The rear eye of a balancing cylinder swings about 19° on this part, which stands out from a robot's cast column.

- Datum: the middle of the eye's bearing, a sealed roller bearing 60 × 95 × 46 with its inner ring on this part.
- The column's bore is 60 mm across. It begins 65 mm inward of the datum and is 88 mm deep.
- A loose spacer, 42 mm long, fills the gap between column and inner ring. Ring and spacer have to be clamped.
- An M16 tie rod comes through the column from the far side and pulls the part in.
- The eye is open outward: 104 mm across, from 33 to 55 mm from the datum. Between bearing and mouth a circlip leaves 86 mm free. Dirt should be kept off the bearing there.
- Grease must reach the middle of the bearing from an M10 × 1 nipple on the outside.
- The cylinder pulls with 77 kN in work, and with up to 120 kN before its relief opens.
- 400 a year are needed.

This is a cantilever. The pull acts 65 mm from the column, so at the column's face a 60 mm pin sees 77,000 × 65 / 21,200 = 236 MPa, and 368 at 120 kN. That calls for heat-treated 42CrMo4. I turn it from bar.

The shank is one diameter, 59.96 mm, through bearing, spacer and column, and ends 3 mm short of the bore's floor. The tie rod can therefore pull the 70 mm shoulder hard against the inner ring. An M16 thread, 36 mm deep, takes the rod.

Beyond the shoulder the head widens to 100 mm. It fills the eye's mouth with 2 mm to spare all round, as a lid, and stays within the eye's width.

Grease goes down a 6 mm hole on the axis and out through a 4 mm cross hole at the middle of the bearing. On a plain shank it would end blind against the inner ring, because the ring's own grease holes can stand at any angle. A groove round the shank at the cross hole, 5 mm wide and 1 mm deep, therefore leads the grease round to them. Hole and groove lie well away from the most bent section.

The part in CadQuery (millimetres):

```python
"""Pivot pin."""

import cadquery as cq

SLIP = 0.02
UP = (0, 0, 1)
DOWN = (0, 0, -1)
AHEAD = (1, 0, 0)
PIVOT_FACE = -305
PIVOT_BORE = (30, 88)
CYLINDER_Y = -370
EYE_W = 110
EYE_BEARING = (60, 95, 46)
PIVOT_CAP = 50
GREASE_GROOVE = (5, 1)  # width and depth


def spun(profile):
    """A profile of (radius, z) turned about an upright axis."""
    return cq.Workplane("XZ").polyline(profile).close().revolve(360, (0, 0), (0, 1))


def cutter(at, way, d, depth, pitch=None):
    """The room that a drill or tap takes; a tapped hole is drilled four pitches deeper."""
    r, profile = d / 2, [(0, -0.5), (d / 2, -0.5), (d / 2, depth)]
    if pitch:
        r = (d - pitch) / 2
        profile += [(r, depth), (r, depth + 4 * pitch)]
    profile.append((0, profile[-1][1] + 0.6 * r))
    place = cq.Location(cq.Plane(origin=at, normal=way))
    return cq.Workplane(obj=spun(profile).val().moved(place))


# From its end in the column to its head, which lies in the eye; z = 0 is the bearing's middle, and z points outward, away from the column.
r, race, face = EYE_BEARING[0] / 2 - SLIP, EYE_BEARING[2] / 2, EYE_W / 2
end = CYLINDER_Y - PIVOT_FACE - PIVOT_BORE[1] + 3
half, floor = GREASE_GROOVE[0] / 2, r - GREASE_GROOVE[1]
groove = [(r, -half), (floor, -half), (floor, half), (r, half)]  # from the cross hole round to the inner ring's own grease holes
top = face - 4

pin = spun([
    (0, end), (r - 1, end), (r, end + 1),
    *groove,
    (r, race), (r + 5, race), (r + 5, race + 12),
    (PIVOT_CAP, race + 12), (PIVOT_CAP, face - 12), (14, top), (0, top),
])

result = (
    pin
    .cut(cutter((0, 0, end), UP, 16, 36, pitch=2))
    .cut(cutter((0, 0, top), DOWN, 10, 10, pitch=1))
    .cut(cutter((0, 0, top), DOWN, 6, top + 3))
    .cut(cutter((-EYE_BEARING[0] / 2, 0, 0), AHEAD, 4, EYE_BEARING[0] / 2 - 2))
)
```
